Could you design the adaptor between a tank's steel drain pipe and its bought valve? We use 300 a year.

The pipe is 33.7 mm outside with a 3.2 mm wall, cut square, and the adaptor is welded to its end. The valve has a G3/4 male stub 16 mm long. A bonded seal, 35 mm in diameter and 2.5 mm thick, goes between the valve's shoulder and a flat face on your part.

From the pipe's end, the adaptor may take up to 75 mm of length before the valve comes out from under the cooling fins. It carries transformer oil at up to 100 °C and 40 kPa, and must not narrow the flow below 18 mm. The thread must still be true after welding.

The two ends want opposite things: heat at the pipe, precision at the valve. So the socket's body is 50 mm long, and the G3/4 thread takes only the outer 20 mm, which keeps it 30 mm from the weld. The stub enters 13.5 mm past the seal, so it can't bottom.

The body is turned from S235 bar, which welds to the pipe, at 38 mm diameter. That gives the 35 mm seal a full flat face inside the 1 mm edge chamfer, leaves 5.8 mm of wall outside the thread, and makes a 2 mm step over the pipe for a fillet weld.

A spigot 27 mm in diameter and 5 mm long enters the pipe's 27.3 mm bore and centres the socket while it is welded. The bore is 24.55 mm right through, the thread's core size, so one diameter serves thread and flow.

It is drilled, bored, tapped and parted off, then reversed for the spigot.

CAD program (CadQuery, mm):

```python
"""Drain socket."""

import cadquery as cq

EDGE = 1
G34 = 26.44
G34_CORE = 24.55
SOCKET_D, SOCKET_L, SOCKET_THREAD, SPIGOT_D, SPIGOT_L = 38, 50, 20, 27, 5

result = (
    cq.Workplane("XY")
    .circle(SOCKET_D / 2)
    .extrude(SOCKET_L)
    .faces(">Z")
    .edges()
    .chamfer(EDGE)
    .faces("<Z")
    .workplane()
    .circle(SPIGOT_D / 2)
    .extrude(SPIGOT_L)
    .faces("<Z")
    .edges()
    .chamfer(EDGE / 2)
    .faces(">Z")
    .workplane()
    .cboreHole(G34_CORE, G34, SOCKET_THREAD)
)
```
